A cleaning robot's fan has to make 2,500 Pa from filtered air with a 30 W motor at 23,000 rpm, turning anticlockwise seen from the motor's side, and this wheel does the work. From the face of the motor's rotor bell, 25 mm across, a knurled 3 mm shaft stands out 7.3 mm toward the intake; the casing's floor, with an inlet hole of 24 mm, lies 10.7 mm away, and the casing comes in to a radius of 26.4 mm at its nearest point. The yearly need is 300,000.

Pressure comes from tip speed, so the wheel takes nearly all the radius there is: 25 mm, 1.4 mm off the casing. At 23,000 rpm the tip runs at 60 m/s and the ideal pressure is 1.2 × 60² = 4,300 Pa. That leaves room for the losses and for vanes that curve backward, which ask less of a small motor; the 2,500 Pa is to be tested.

Nine vanes rise 8.8 mm from a 1.3 mm back plate and end 0.6 mm from the casing's floor. The intake side is open, so the mould pulls straight off, with 0.8° of draft on the vanes.

The hub is 7.3 mm long and presses onto the shaft's knurl with a 2.96 mm bore, while the back plate rests on the rotor bell and runs true to it. Stress from spinning is of the order of 1,360 × 60² = 5 MPa, low for glass-filled nylon, which is also stiff enough to hold the small gaps.

The model, in FreeCAD:

```python
"""Impeller. Z is its axis and points to the motor; the rotor bell's face lies at z = 56.3, the casing's floor at z = 45.6."""

import math
import FreeCAD as App
import Part
from FreeCAD import Vector

SNUG = 0.04
FAN_Z = (45.6, 57.4)
IMPELLER_R = 25
EYE_R = 12
VANES = 9

AXIS = Vector(0, 0, 1)


def polar(r, angle):
    return Vector(r * math.cos(math.radians(angle)), r * math.sin(math.radians(angle)), 0)


def spun(*profile):
    """A profile of (r, z) revolved about Z."""
    points = [Vector(r, 0, z) for r, z in profile]
    face = Part.Face(Part.makePolygon(points + points[:1]))
    return face.revolve(Vector(0, 0, 0), AXIS, 360)


def slab(profile, y0, y1, angle):
    """A profile of (x, z) extruded from y0 to y1, then turned about Z."""
    points = [Vector(x, y0, z) for x, z in profile]
    solid = Part.Face(Part.makePolygon(points + points[:1])).extrude(Vector(0, y1 - y0, 0))
    solid.rotate(Vector(0, 0, 0), AXIS, angle)
    return solid


def curved(p1, p2, p3, z0, z1, growth):
    """A cone through three points at z1, its radius larger by the growth at z0."""
    circle = Part.Circle(p1, p2, p3)
    base = Vector(circle.Center.x, circle.Center.y, z0)
    cone = Part.makeCone(circle.Radius + growth, circle.Radius, z1 - z0, base)
    cone.rotate(base, AXIS, 180)  # the seam lies away from the vane
    return cone


low, back = FAN_Z[0] + 0.6, FAN_Z[1] - 2.4
draft = (back - low) * math.tan(math.radians(0.8))

# The vane is full size at the back plate and narrows towards the low end
inside = curved(polar(EYE_R - 1, 0), polar(18, -30), polar(IMPELLER_R - 0.2, -52), low, back, draft)
outside = curved(polar(IMPELLER_R - 0.2, -48), polar(18, -24.5), polar(EYE_R - 1, 8), low, back, -draft)

# Flat walls at the eye and at the tip
eye_x = (EYE_R - 1) * math.cos(math.radians(4))
tip_x = (IMPELLER_R - 0.2) * math.cos(math.radians(2))
eye = slab([(eye_x + draft, low), (IMPELLER_R, low), (IMPELLER_R, back), (eye_x, back)], -25, 5, 4)
tip = slab([(0, low), (tip_x - draft, low), (tip_x, back), (0, back)], -5, 15, -50)

vane = outside.common(eye).common(tip).cut(inside)

impeller = spun(
    (1.5 - SNUG / 2, back - 6),
    (3.2, back - 6),
    (3.6, back - 1.2),
    (5.5, back),
    (IMPELLER_R, back),
    (IMPELLER_R, back + 1.3),
    (1.5 - SNUG / 2, back + 1.3),
)
vanes = [vane.rotated(Vector(0, 0, 0), AXIS, i * 360 / VANES) for i in range(VANES)]

result = impeller.multiFuse(vanes).removeSplitter()
Part.show(result)
```
